- Covers an upright servo motor and its wiring on the turning deck of a robot arm.
- Datum: the deck's turning axis; x forward, y left, heights from the deck.
- Motor: axis at (−90, −63), 180 mm high; its flange, 12 mm thick, has corners on a 165 mm circle.
- Two cable posts, 70 mm high, at (−58, 41) and (−146, 36).
- The cables rise on the turning axis from a pipe that stands still while the deck turns. Its mouth is 59 mm across and ends 5 mm above the deck; the hood must not touch it.
- One cable bundle leaves low on the left near x = −140. Another leaves forward between y = −55 and 20, up to 90 mm high.
- M5 threads in the deck at (−199, 0), (−96, −159) and (−180, −98).
- An arm swings past on the left: stay inside y = 65. In front, a barrel begins at x = 14, 159 mm up; the back of its foot stands at x = 41 at the deck and leans toward the hood as it rises.
- Keeps hands and falling objects off; need not seal. Flame-retardant, indoors, 1,000 a year.

A tall, rounded shell made 1,000 times a year suits injection moulding; folded sheet would need many seams to follow the motor's bulge. I use flame-retardant PC-ABS with a 3 mm wall.

The plan is a belt round three circles: two of 54 mm radius over the wiring and one of 87 mm round the motor. That leaves just over 1 mm at the flange corners and keeps the left side at y = 54. The walls draw in by 10 mm over the first 260 mm, so the hood slides off its core. It is 290 mm high.

Both cable openings start at the rim: one 31 mm wide and 23 high on the left, one 99 wide and 99 high in front, which also clears the pipe's mouth by 6 mm. Their edges lean 4°, so the two mould halves shut against each other there and no slides are needed. As drawn, though, a hand passes through the front opening and reaches the motor, which runs hot. The left bundle is some 15 mm thick and crosses the wall at a slant, 18 mm wide and up to 17 mm high, so its opening leaves about 6 mm round it. The front opening can't shrink like that, as the hood comes straight down over the pipe's mouth and over cables up to 90 mm high. Before the hood is made, a rigid grille of the same plastic must be drawn to fill it, as a part of its own, with no gap over 6 mm. Its two halves stand one on the other, meet round the cables and go in before the hood. Flared grooves in their edges take the edges of the opening, so the hood holds them without screws. The grille must bulge forward round the pipe's mouth and the wires that rise from it: the 11 mm between the mouth and the barrel's foot take a 3 mm wall with 4 mm clear on each side. Above the mouth it must slope back to the hood, as the foot leans over it.

Three ears, 5 mm thick, take the M5 screws outside the wall, where a key reaches them from above.

CAD program (build123d, mm):

```python
"""Motor hood."""

import math
from collections import namedtuple
from functools import cache
from build123d import *

DRAFT = 1.5
COVER_WALL = 3
SHUT_OFF = 4  # lean of the faces on which a mould's halves meet, and of the window edges that they follow


def polar(radius, angle, about=(0, 0)):
    return about[0] + radius * math.cos(math.radians(angle)), about[1] + radius * math.sin(math.radians(angle))


def rounded_box(x0, x1, y0, y1, r):
    """An outline is a list of circles (x, y, r), anticlockwise, with a belt drawn round them."""
    return [(x1 - r, y0 + r, r), (x1 - r, y1 - r, r), (x0 + r, y1 - r, r), (x0 + r, y0 + r, r)]


def grown(circles, by):
    return [(x, y, r + by) for x, y, r in circles]


def top(z, x=0, y=0):
    return Pos(x, y, z)


Gears = namedtuple("Gears", "module pinion wheel")
J1_GEARS = Gears(2, 22, 88)


def centre_distance(gears):
    return gears.module * (gears.pinion + gears.wheel) / 2


J1_MOTOR_ANGLE = 215
J1_MOTOR_AT = polar(centre_distance(J1_GEARS), J1_MOTOR_ANGLE)
HOOD = [(-46, 0, 54), (-136, 0, 54), (*J1_MOTOR_AT, 87)]
HOOD_SPOTS, HOOD_EAR_WAYS, HOOD_EAR_T = [(-199, 0), (-96, -159), (-180, -98)], (0, 85, 20), 5
HOOD_ROWS = [(0, 0, 0, 0), (90, 2.5, 0, 0), (170, 5, 3, 0), (215, 7, 26, 6), (260, 10, 62, 20), (282, 19, 74, 27), (290, 34, 77, 30)]
HOOD_WINDOW, HOOD_MOUTH = (-155, -124, 24), (-63, 36, 100)  # from, to, height; the window fits round its bundle; the mouth still needs a separate grille, not drawn here


def outline(circles):
    """The face inside a belt drawn round circles; one of radius 0 is a corner."""
    if len(circles) == 1:
        return Face(Wire.make_circle(circles[0][2], Plane((*circles[0][:2], 0))))
    pairs = list(zip(circles, circles[1:] + circles[:1]))
    normals = [math.degrees(math.atan2(b[1] - a[1], b[0] - a[0]) - math.acos((a[2] - b[2]) / math.dist(a[:2], b[:2]))) for a, b in pairs]
    edges = []
    for k, (a, b) in enumerate(pairs):
        start, sweep = normals[k - 1], (normals[k] - normals[k - 1]) % 360
        if a[2]:
            edges.append(Edge.make_three_point_arc(*(polar(a[2], start + sweep * t, a) for t in (0, 0.5, 1))))
        edges.append(Edge.make_line(polar(a[2], normals[k], a), polar(b[2], normals[k], b)))
    return Face(Wire(edges))


def pad(circles, height, edge=0, draft=DRAFT):
    """An outline drawn up (or down) from z = 0, with draft and a rounded far edge."""
    with BuildPart() as part:
        extrude(outline(circles), abs(height), dir=(0, 0, 1), taper=draft)
        if edge:
            fillet(part.faces().sort_by(Axis.Z)[-1].edges(), edge)
    return part.part if height > 0 else part.part.mirror(Plane.XY)


def spun(profile):
    """A solid of revolution about z through (radius, z) or (radius, z, fillet)."""
    with BuildPart() as part:
        with BuildSketch(Plane.XZ) as half:
            Polygon(*[p[:2] for p in profile], align=None)
            for r, z, size in (p for p in profile if len(p) == 3):
                fillet(half.vertices().sort_by_distance((r, z, 0))[0], size)
        revolve(axis=Axis.Z)
    return part.part


def cone(d0, d1, z0, z1):
    return spun([(0, z0), (d0 / 2, z0), (d1 / 2, z1), (0, z1)])


def at_spots(spots, shape, face=Location()):
    return [face * Pos(*spot) * shape for spot in spots]


def even(rows, count):
    """Rows at even steps, on curves that pass through the given ones and never overshoot them."""
    steps = [math.hypot(b[0] - a[0], b[1] - a[1]) for a, b in zip(rows, rows[1:])]
    rates = [[(v - u) / h for u, v in zip(a, b)] for a, b, h in zip(rows, rows[1:], steps)]
    slopes = [rates[0], *([2 * p * q / (p + q) if p * q > 0 else 0 for p, q in zip(a, b)] for a, b in zip(rates, rates[1:])), rates[-1]]
    out = []
    for i in range(count):
        s, k = i * sum(steps) / (count - 1), 0
        while k < len(steps) - 1 and s > steps[k]:
            s, k = s - steps[k], k + 1
        t, h = s / steps[k], steps[k]
        out.append([(1 + 2 * t) * (1 - t) ** 2 * a + t * (1 - t) ** 2 * h * p + t * t * (3 - 2 * t) * b + t * t * (t - 1) * h * q
                    for a, b, p, q in zip(rows[k], rows[k + 1], slopes[k], slopes[k + 1])])
    return out


def lofted(levels):
    """A smooth solid through outlines at rising z."""
    return Solid.make_loft([(Pos(0, 0, z) * outline(circles)).outer_wire() for z, circles in levels])


Shell = namedtuple("Shell", "outside room")


def hood_levels(wall):
    rows = [(z - wall * (z > 270) - bool(wall and not z), inset + wall * (1.2 if 150 < z < 270 else 1), back, bulge) for z, inset, back, bulge in HOOD_ROWS]
    nose, tail, motor = HOOD
    return [(z, grown([nose, (tail[0] + back, *tail[1:]), (motor[0] + bulge * 0.8, motor[1] + bulge * 0.3, motor[2] - bulge)], -inset)) for z, inset, back, bulge in even(rows, 24)]


def hood_windows():
    windows = (rounded_box(*HOOD_WINDOW[:2], 10, 90, 10), HOOD_WINDOW[2]), (rounded_box(-36, 44, *HOOD_MOUTH[:2], 16), HOOD_MOUTH[2])
    return [top(-1) * pad(plan, height, 6, SHUT_OFF) for plan, height in windows]


@cache
def hood_shell():
    ears = [pad([(*spot, 11), (*polar(14, angle, spot), 11)], HOOD_EAR_T) for spot, angle in zip(HOOD_SPOTS, HOOD_EAR_WAYS)]
    outside = lofted(hood_levels(0)) + ears - at_spots(HOOD_SPOTS, cone(5.5, 5.8, -1, HOOD_EAR_T + 1))
    return Shell(outside, lofted(hood_levels(COVER_WALL)) + hood_windows())


shell = hood_shell()

with BuildPart() as cover:
    add(shell.outside)
    add(shell.room, mode=Mode.SUBTRACT)

result = cover.part
```
